- One leg of a quadcopter, which also holds a speed controller.
- Datum: centre of the arm at the leg's bolt; x outward along the arm, y toward the speed controller, z up.
- Arm: tube 10 mm square with a 3.4 mm cross hole along y at the datum. The leg slides on from the outer end and must sit without play. Inward, the arm is free to x = -50.
- Foot: its flat top is at x = 72, z = -132. It has an upright blind hole, 8 mm across and 10.6 mm deep, for glue.
- Speed controller: 52 x 25 x 8.5 mm, on edge, middle at x = -17, z = -9. Its flat side is taped on by a 48 x 10 mm strip, and a cable tie goes round it and the arm. The bolt must be tightenable with it in place.
- Load: 15 N up at the foot.
- 10 a year, and 10 mirrored.

The strut decides how to print. With 15 N at the foot and a 70 mm lever to the bracket, a 10 mm round strut sees 1,050 / 98 = 11 MPa. PETG takes that along its layers, so the leg lies on its side, printed solid, with supports under the strut. It leans 30 degrees and ends in a 7.6 mm spigot, which leaves 0.2 mm for glue all round.

The bracket is a closed block, 20 mm long. Its nut drops through a hexagonal window in the cheek at +y and bears on the tube itself. The bolt then pulls the other cheek flat on the tube, and all the sideways play ends up behind it. Up and down, a plain socket would keep 0.15 mm above and below the tube: the bolt's grip, 330 N at 0.2 N m, holds about 0.4 N m, but 15 N at x = 72 turns the leg with 1.1 N m and would rock the foot by about 2.4 mm. So the socket's roof and floor each have two rounded ribs along y, 0.2 mm high and 2 mm from either end, which the tube shaves to a fit without play. Even without the bolt's grip, the most loaded rib bears 15 x 80 / 16 = 75 N, or 12 MPa on its shaved flat of 0.6 x 10 mm, which PETG takes. The nut can't turn, so the bolt is tightened from the free side.

The seat runs inward from the bracket to x = -42, flush with the cheek, so both lie on the bed. A land near its tip rests on the tube. An M3 x 20 bolt ends 1 mm below the seat's face and can't touch the speed controller.

The part in build123d (millimetres):

```python
"""Leg. Bracket, strut and the speed controller's seat in one, about the bracket's bolt.

The nut lies in a hexagonal window right through the +y cheek and bears on the tube itself, so the bolt (0.2 N m) clamps the -y cheek flat
on the tube, and all of the socket's sideways play lies behind the tube. The bolt's tip ends 1 mm under the seat."""

import math
from build123d import *

M3_HOLE = 3.4
M3_NUT_AF = 5.5
M3_POCKET_AF = M3_NUT_AF + 0.3  # a printed hexagon that keeps the nut from turning
LEAD_IN, EDGE_BREAK = 0.5, 0.3
BRIDGE_STEP = 0.5  # where a hole starts in a printed bridge, a slot and then a square carry its rim
ARM_Z = 147
TUBE = 10
SOCKET = TUBE + 0.3
BRACKET_R, BRACKET, BRACKET_WIDTH = 104, 20, 21
RIB_D, RIB_H, RIB_INSET = 2, 0.2, 2  # rounded ribs in the socket's roof and floor, from either end
SEAT_R, SEAT_H, SEAT_LAND = 62, 11, 8  # the speed controller's seat, behind the tube
LEG_D, LEG_SPLAY, LEG_INSET = 10, 30, 4
LEG_FILLET = 1
FOOT_H = 15
SPIGOT_D, SPIGOT_LENGTH, GLUE_GAP = 8, 10, 0.2
FOOT_OUT = (ARM_Z - FOOT_H) * math.tan(math.radians(LEG_SPLAY)) - LEG_INSET
HANGING = (Align.CENTER, Align.CENTER, Align.MAX)

drop, face, wall = ARM_Z - FOOT_H, BRACKET_WIDTH / 2, TUBE / 2
tip, root, clear = SEAT_R - BRACKET_R, 1 - BRACKET / 2, SOCKET - wall + LEAD_IN
rib_x, rib_z = BRACKET / 2 - RIB_INSET, SOCKET / 2 + RIB_D / 2 - RIB_H
with BuildPart() as leg:
    with BuildSketch(Plane(Pos(-LEG_INSET, 0) * Rot(0, -LEG_SPLAY, 0))):
        Circle(LEG_D / 2)
    extrude(amount=-drop / math.cos(math.radians(LEG_SPLAY)) - LEG_D)
    split(bisect_by=Plane.XY.offset(-drop), keep=Keep.TOP)
    Box(BRACKET, BRACKET_WIDTH, BRACKET)
    fillet(leg.edges().filter_by(GeomType.ELLIPSE).group_by(Axis.Z)[-1], LEG_FILLET)
    fillet(leg.edges().filter_by(Axis.Y), 0.6)
    with Locations((0, SOCKET / 2 - wall)):
        Box(BRACKET, SOCKET, SOCKET, mode=Mode.SUBTRACT)
    chamfer(leg.edges().filter_by(lambda e: abs(e.length - SOCKET) < 0.01), LEAD_IN)
    with Locations(*[(x, 0, z) for x in (-rib_x, rib_x) for z in (-rib_z, rib_z)]):  # the tube shaves these ribs to fit; their ends run into the cheeks
        Cylinder(RIB_D / 2, SOCKET + 1, rotation=(90, 0, 0))
    with BuildSketch(Plane.XY.offset(-BRACKET / 2)):  # the seat is flush with the cheek, and a land at its tip bears on the tube
        Polygon((root, face), (tip, face), (tip, clear), (tip + 2 * LEAD_IN, wall), (tip + SEAT_LAND, wall), (tip + SEAT_LAND + 2 * LEAD_IN, clear), (root, clear), align=None)
    extrude(amount=SEAT_H)
    Cylinder(M3_HOLE / 2, BRACKET_WIDTH, rotation=(90, 0, 0), mode=Mode.SUBTRACT)
    with BuildSketch(Plane.XZ):  # the nut's window
        RegularPolygon(M3_POCKET_AF / 2, 6, major_radius=False)
    extrude(amount=-face, mode=Mode.SUBTRACT)
    chamfer(leg.edges(Select.LAST).group_by(Axis.Y)[-1], EDGE_BREAK)
    with Locations(Plane.ZX.offset(-wall)):
        Box(SOCKET, M3_HOLE + 0.1, BRIDGE_STEP, align=HANGING, mode=Mode.SUBTRACT)
        Box(M3_HOLE + 0.1, M3_HOLE + 0.1, 2 * BRIDGE_STEP, align=HANGING, mode=Mode.SUBTRACT)
    with Locations((FOOT_OUT, 0, -drop)):
        Cylinder(SPIGOT_D / 2 - GLUE_GAP, SPIGOT_LENGTH, align=HANGING)
    chamfer(leg.edges().group_by(Axis.Z)[0], LEAD_IN)

result = leg.part
```
